The floor of a 2.8 kg bench heater. It carries everything and closes the case from below. Sizes in mm: x from the centre plane, y to the rear from the heated block's centre, z from the bench.

- Housing: its edge rests at z = 16. Outline 180 wide to y = 108, front arc of radius 295 about (0, 116.5), rear part 159 wide to y = 134.
- Housing screws, 3.5: (±53, -60), (±53, 84), pillar feet at z = 6.2.
- Heater posts, M4: (±57, -39.5), (±57, 63.5).
- Power board standoffs, 4.2 holes: (±51, -127), (±51, -85).
- Earth stud, M4: (10, 82). Buzzer: (26, -120).
- Wire saddles, 4.8 holes: (±73, ±66), (-40, 75).
- Housing pegs, 1.2 x 4: (-44.5, 129), (0, 129). They take up to 50 N forwards from the mains cord.
- Four stick-on feet, 16 across: (±68, -140), (±68, 84).
- Cooling air enters here and stray liquid leaves.
- 3,000 a year.

The floor lies under a mains heater, so it should not burn and should take an earth. Steel sheet does both. I use 1.2 mm DC01, laser cut, pressed into a shallow tray and painted. Paint insulates, so a round of 12 mm about the earth stud's hole is masked on the upper face and stays bare for the earth terminal.

The tray steps down 9.8 mm from the rim that carries the housing to the floor that carries the posts and boards. One pressing gives both levels and stiffens the sheet. Its sides lean 20 degrees, its inside bends are 2.5 mm and its plan corners 14 mm, so the metal draws without tearing. The drawn part stops short of y = 108. Behind it the sheet stays flat at rim height, under the connectors.

The two peg slots are 2.3 wide and 5.5 long. They leave the pegs easy to enter and pass the cord's push into the sheet. Eleven slots of 2.5 × 14 mm near the front let air in, and two more near the rear drain the floor.

CAD program (CadQuery, mm):

```python
"""Base."""

from math import radians, sqrt, tan
import cadquery as cq

FAR = 400
HALF_W = 90
SKIRT_Z = 16
RAIL_Z = 86
RAIL_END = 108
NOSE_AXIS_Y, NOSE_RING, NOSE_R = 116.5, 200, 100  # the nose is an arc swept about an upright axis
REAR_Y = 134
REAR_HALF_W = 79.5
BAY_Y = 12  # middle of the housing screws and of the heater posts
PILLARS = [(x, BAY_Y + y) for x in (-53, 53) for y in (-72, 72)]  # take the base's screws
PEGS, PEG_L = [(-44.5, 129), (0, 129)], 4  # on each side of the inlet, in slots of the base, against the push of the cord
POSTS = [(x, y) for x in (-57, 57) for y in (-51.5, 51.5)]
BASE_Z, BASE_T, BASE_RIM, BASE_SLOPE, BASE_BEND, BASE_CORNER = 5, 1.2, 3.5, 20, 2.5, 14
POWER_Y = -106
POWER_SCREWS = [(x, y) for x in (-51, 51) for y in (-21, 21)]
STUD_AT = (10, 82)
BUZZER_AT = (26, -14)
SADDLES, SADDLE_HOLE = [(-73, -66, 0), (-73, 66, 0), (-40, 75, 90), (73, -66, 0), (73, 66, 0)], 4.8  # mains on the left, 5 V on the right
VENTS, DRAINS = [(7 * k, -143) for k in range(-5, 6)], [(-28, 88), (28, 88)]
BASE_SLOTS = [*[(x, y, 2.5, 14) for x, y in VENTS + DRAINS], *[(x, y, 2.3, PEG_L + 1.5) for x, y in PEGS]]
BASE_HOLES = [*[(x, y, 4) for x, y in PILLARS], *[(x, BAY_Y + y, 4.5) for x, y in POSTS], *[(x, y, SADDLE_HOLE) for x, y, _ in SADDLES],
              *[(x, POWER_Y + y, 4.2) for x, y in POWER_SCREWS], (*STUD_AT, 4.3), (BUZZER_AT[0], POWER_Y + BUZZER_AT[1], 5)]
NOSE_FOOT = NOSE_RING + sqrt(NOSE_R**2 - (NOSE_R - RAIL_Z + SKIRT_Z) ** 2)


def lean(height, angle):
    return height * tan(radians(angle))


def footprint(inset=0, rear=True):
    outline = (
        cq.Sketch()
        .push([(0, NOSE_AXIS_Y)])
        .circle(NOSE_FOOT - inset)
        .reset()
        .push([(0, RAIL_END - inset - FAR / 2)])
        .rect(2 * (HALF_W - inset), FAR, mode="i")
        .reset()
    )
    if rear:
        outline = outline.push([(0, REAR_Y / 2)]).rect(2 * REAR_HALF_W, REAR_Y).reset().clean()
    return outline.vertices().fillet(1.5 if rear else BASE_CORNER - inset + BASE_RIM).reset()


def base_form(t=0):
    """All that lies above the tray's underside, or above a face t further in."""
    rim_z, depth = SKIRT_Z - BASE_T + t, SKIRT_Z - BASE_T - BASE_Z
    inset = BASE_RIM + lean(t, (90 - BASE_SLOPE) / 2)
    floor = footprint(inset + lean(depth, BASE_SLOPE), rear=False)
    rim = footprint(inset, rear=False)
    above = cq.Workplane(origin=(0, -20, rim_z)).box(2 * HALF_W + 40, FAR, 30 - t, centered=(True, True, False))
    return (
        cq.Workplane(origin=(0, 0, rim_z - depth))
        .placeSketch(floor, rim.moved(cq.Location((0, 0, depth))))
        .loft(ruled=True)
        .faces("<Z")
        .edges()
        .fillet(BASE_BEND + BASE_T - t)
        .union(above)
        .edges(cq.selectors.BoxSelector((-HALF_W, -FAR / 2, rim_z - 0.1), (HALF_W, REAR_Y, rim_z + 0.1)))
        .fillet(BASE_BEND + t)
    )


holes = cq.Workplane()
for x, y, d in BASE_HOLES:
    holes = holes.moveTo(x, y).circle(d / 2)
for x, y, wide, long in BASE_SLOTS:
    holes = holes.moveTo(x, y).slot2D(long, wide, 90)

base = (
    base_form()
    .cut(base_form(BASE_T))
    .intersect(cq.Workplane().placeSketch(footprint()).extrude(2 * SKIRT_Z))
    .cut(holes.extrude(SKIRT_Z))
)

result = base
```
